At a humanoid's knee the joint pin runs through the shank frame from flank to flank. A set screw holds the pin, and this part closes each end and keeps the pin in should that screw work loose. On the flat flank, the 20 mm pin stands out by 2.2 mm and its bush, 23 mm across, by about 2 mm. Round the pin's axis are three M3 threads on a 42 circle. The head of another joint's bolt, 24 mm across, lies on the same flank 40 mm from that axis, and the leg's covers leave 18 mm of height. On the leg's inner flank a 3.5 mm cable crosses the pin's end, and leaves only 14.7 mm. There are four in a robot, 600 a year.

The neighbouring bolt head leaves a radius of 28 mm, so the cap is 54 mm across and clears it by 1 mm. It is a plain disc, 13 mm high, turned from 6061 bar; the load is small, and the material cuts quickly. The cable on the inner flank passes 1.7 mm above it.

A recess of 27 mm across and 2.4 mm deep fits over pin and bush. It leaves 0.2 mm of air at each end of the pin, which is 0.4 mm of end play between the two caps, so the cap stops the pin but doesn't rub in normal use. Round the bush there are 2 mm of air.

The three M3 heads are sunk 8 mm deep, with 5 mm of metal under them. The outer face has a shallow dish and a chamfered rim. It is turned first, and the part is then reversed for the recess.

The model, in CadQuery:

```python
"""Knee cap."""

import cadquery as cq

CLEAR = {2: 2.4, 2.5: 2.9, 3: 3.4, 4: 4.5, 5: 5.5, 6: 6.6, 8: 9}            # clearance holes
COUNTERBORE = {2: 4.6, 2.5: 5, 3: 6, 4: 7.5, 5: 9.5, 6: 11, 8: 14}

KNEE_PIN_HALF = 24.7
SHANK_HALF = 22.5
CAP_SCREWS = (42 / 2, 90, 360, 3)            # radius, start angle, sweep, count

floor = KNEE_PIN_HALF + 0.2 - SHANK_HALF

part = (
    cq.Workplane("XZ")
    .polyline([
        (27 / 2, 0), (54 / 2, 0), (54 / 2, 13 - 2.5), (54 / 2 - 2.5, 13),
        (34 / 2, 13), (28 / 2, 10), (0, 10), (0, floor), (27 / 2, floor),
    ])
    .close()
    .revolve(360, (0, 0), (0, 1))
)
part = (
    part.faces(">Z").workplane(origin=(0, 0, 13))
    .polarArray(*CAP_SCREWS)
    .cboreHole(CLEAR[3], COUNTERBORE[3], 13 - 5)
)

result = part
```
